The lamp sign that guides the truck driver hangs on the front of a slotted leg, and this is the part between sign and leg. Its datum is the middle of the sign's case, in the leg's front face. The leg's two slots run upright, 53 and 23 mm to the left. The case, 285 × 636 mm outside and 1.2 mm thick, slips on from the front, and M3 screws hold its sides 13 mm in front of the leg, at mid-height and 270 mm above and below. The lamp module stands on four M4 posts, 15 and 110 mm to the right, 140 mm below and 270 mm above. The whole sign weighs about 7 kg and must go on and off the leg closed; five a year, indoors.

To hang the closed sign, its screws must lie outside the case. So the back plate carries a tab 30 mm high above and below, with four 6.6 mm holes, 333 mm from the middle and over the leg's slots. The 69 N weight hangs close to the leg and barely loads them.

The plate is 2 mm DC01, laser cut, bent and powder coated. It is 281.6 mm wide, 1 mm less than the inside of the case. The full 282.6 mm would leave no gap: the case is powder coated too, and four coats of about 0.07 mm would make the plate some 0.3 mm too wide for the case to slip on, before any error in the bends. The narrower plate leaves 0.5 mm a side bare and about 0.35 mm coated; the M3 screws draw the case's thin sides in. Both long sides turn forward by 22 mm, which stiffens the plate and gives the case something to be screwed to. Each side has three holes for M3 clinch nuts, since 2 mm of sheet holds few threads. They let the case come off from the front while the back stays on the leg.

Four 4.5 mm holes take the screws of the module's posts from behind.

CAD program (build123d, mm):

```python
"""Display back. Its origin lies in the leg's front face, behind the middle of the case."""

from build123d import *

CLEAR = {3: 3.4, 4: 4.5, 5: 5.5, 6: 6.6, 8: 9}
THIN = 1.2
THICK = 2
CLINCH_HOLE = {3: 4.2, 4: 5.4}
CELL = 30
LEG_X = 480
DISPLAY_X = -442
DISPLAY_W = 285
DISPLAY_H = 636
CASE_GAP = 0.5  # a side, bare: the case must slip on when both are powder coated
DISPLAY_TAB = (-93, 139, 30)  # left, right, height; the right edge is drawn 4 short of this, clear of the bend
MODULE_POSTS = [(x, z) for x in (15, 110) for z in (-140, 270)]
DISPLAY_SCREW_ZS = (-270, 0, 270)
X, Y, Z = Vector(1, 0, 0), Vector(0, 1, 0), Vector(0, 0, 1)
UNDER = (Align.CENTER, Align.CENTER, Align.MAX)
SIDES = (-1, 1)


def spot(point, way, along=None):
    """A place whose z axis is way, and whose x axis is along."""
    return Location(Plane(origin=point, z_dir=way, x_dir=along))


def holes(d, points, depth, way=Z):
    """Holes that start at the points, in a face that looks along way."""
    with Locations(*[spot(p, way) for p in points]):
        Cylinder(d / 2, depth, align=UNDER, mode=Mode.SUBTRACT)


def face_plane(axis, at):
    """The plane square to an axis; its coordinates are (y, z), (x, z) or (x, y)."""
    return {"X": Plane.YZ.offset(at), "Y": Plane.XZ.offset(-at), "Z": Plane.XY.offset(at)}[axis]


def pull(sketch, axis, amount, mode=Mode.ADD):
    extrude(sketch, amount=amount, dir={"X": X, "Y": Y, "Z": Z}[axis], mode=mode)


def prism(axis, points, start, end, radius=0, mode=Mode.ADD):
    with BuildSketch(face_plane(axis, start)) as outline:
        Polygon(*points, align=None)
        if radius:
            fillet(outline.vertices(), radius)
    pull(outline.sketch, axis, end - start, mode)


def fold(axis, points, t, start, end, radius=None):
    """Sheet bent square at each point and drawn along an axis; the metal lies left of the line."""
    line, radius = [Vector(p) for p in points], radius or t
    lefts = [Z.cross(b - a).normalized() for a, b in zip(line, line[1:])]
    other = [p + t * n for p, n in zip(line, [lefts[0], *(a + b for a, b in zip(lefts, lefts[1:])), lefts[-1]])]
    with BuildSketch(face_plane(axis, start)) as strip:
        Polygon(*[(p.X, p.Y) for p in line + other[::-1]], align=None)
        for k in range(1, len(line) - 1):
            outside, inside = (line[k], other[k]) if lefts[k - 1].cross(lefts[k]).Z > 0 else (other[k], line[k])
            for corner, r in ((outside, radius + t), (inside, radius)):
                fillet(strip.vertices().sort_by_distance(corner)[0], r)
    pull(strip.sketch, axis, end - start)


DISPLAY_SCREW_Y = -13
DISPLAY_MOUNTS = [(side * CELL / 2 - LEG_X - DISPLAY_X, way * (DISPLAY_H + DISPLAY_TAB[2]) / 2) for side in SIDES for way in SIDES]

w, h, (left, right, tab) = DISPLAY_W / 2 - THIN - CASE_GAP, DISPLAY_H / 2, DISPLAY_TAB
with BuildPart() as back:
    prism("Y", [(left, -h - tab), (right - 4, -h - tab), (right - 4, h + tab), (left, h + tab)], -THICK, 0, 8)
    fold("Z", [(w, -22), (w, 0), (-w, 0), (-w, -22)], THICK, 4 - h, h - 4)
    holes(CLEAR[6], [(x, 0, z) for x, z in DISPLAY_MOUNTS], THICK, Y)
    holes(CLEAR[4], [(x, 0, z) for x, z in MODULE_POSTS], THICK, Y)
    holes(CLINCH_HOLE[3], [(w, DISPLAY_SCREW_Y, z) for z in DISPLAY_SCREW_ZS], 2 * w, X)

result = back.part
```
